Inside the upright column of a camera head, this plate holds the gearmotor that drives a worm. Datum: the column's axis; y points to the worm; mm.

- Column bore: 88. The worm's axis must stand at y 25 without any adjustment.
- Gearmotor, hung below: 36 across, pilot 20 × 2, four M3 on a 28 circle at 45°, threads 7 deep.
- Four hexagon pillars, 7 across flats, with M4 studs, above and below at x ±26.5, y ±26.5.
- A second motor, 36 across, stands at y −25 and reaches up to the plate's top face.
- Cables rise within x ±18, from y 2 backwards.
- Load: 0.8 N m of motor torque and about 70 N sideways at the pilot.
- Dry, closed room; 200 a year.

The column's bore sets the worm's place, so the plate is a disc turned to 87.94 mm: 0.03 mm of play a side keeps the mesh right as assembled. The motor's seat, 20.02 mm, is bored on the mill at y 25.

It is 6061-T6, 7 mm thick. That gives the rim some length to stand square in the bore, and lets an M3 × 12 screw reach 5 mm into the motor. The loads are small beside that.

A slot 43 mm wide, open at the back, runs forward to y 8. It clears the second motor by 3.5 mm a side and lets the cables up the middle. It still leaves 7 mm of metal between slot and motor seat, and room for the pillars to stand beside it. The pillar holes are 4.5 mm, loose on the M4 studs, since the column does the centring.

The model, in OpenSCAD:

```openscad
// Tilt plate.

$fn = 192;

CLEAR_3 = 3.4;
CLEAR_4 = 4.5;
SLIP = 0.02;
SIDES = [-1, 1];
COLUMN_BORE = 88;
PILLAR_XY = 26.5;
SEAT_T = 7;
PILLAR_PLACES = [for (s = SIDES, t = SIDES) [s * PILLAR_XY, t * PILLAR_XY]];
PLATE_R = (COLUMN_BORE - 0.06) / 2;  // the column's bore centres the plate
BOTTOM_CHAMFER = 0.5;
TOP_CHAMFER = 0.3;
GEARMOTOR_PILOT = 20;
GEARMOTOR_PCD = 28;
GEAR_MODULE = 1;
GEAR_TEETH = 32;
PINION_TEETH = 18;
GEAR_CENTRES = GEAR_MODULE * (GEAR_TEETH + PINION_TEETH) / 2;
BRIDGE_GAP = [43, 8, 7];  // width, end, corner radius
eps = 0.01;

module worm_plate() {
    rotate_extrude()
        polygon([
            [0, 0],
            [PLATE_R - BOTTOM_CHAMFER, 0],
            [PLATE_R, BOTTOM_CHAMFER],
            [PLATE_R, SEAT_T - TOP_CHAMFER],
            [PLATE_R - TOP_CHAMFER, SEAT_T],
            [0, SEAT_T]
        ]);
}

module bridge_gap() {
    width = BRIDGE_GAP[0];
    end = BRIDGE_GAP[1];
    corner = BRIDGE_GAP[2];
    translate([0, end - COLUMN_BORE / 2])
        offset(r = corner)
            square([width - 2 * corner, COLUMN_BORE - 2 * corner], center = true);
}

difference() {
    worm_plate();

    translate([0, 0, -eps])
        linear_extrude(SEAT_T + 2 * eps) {
            // way for the second motor and the cables
            bridge_gap();

            for (p = PILLAR_PLACES)
                translate(p) circle(d = CLEAR_4);

            translate([0, GEAR_CENTRES]) {
                circle(d = GEARMOTOR_PILOT + SLIP);
                for (a = [45 : 90 : 315])
                    rotate(a) translate([GEARMOTOR_PCD / 2, 0]) circle(d = CLEAR_3);
            }
        }
}
```
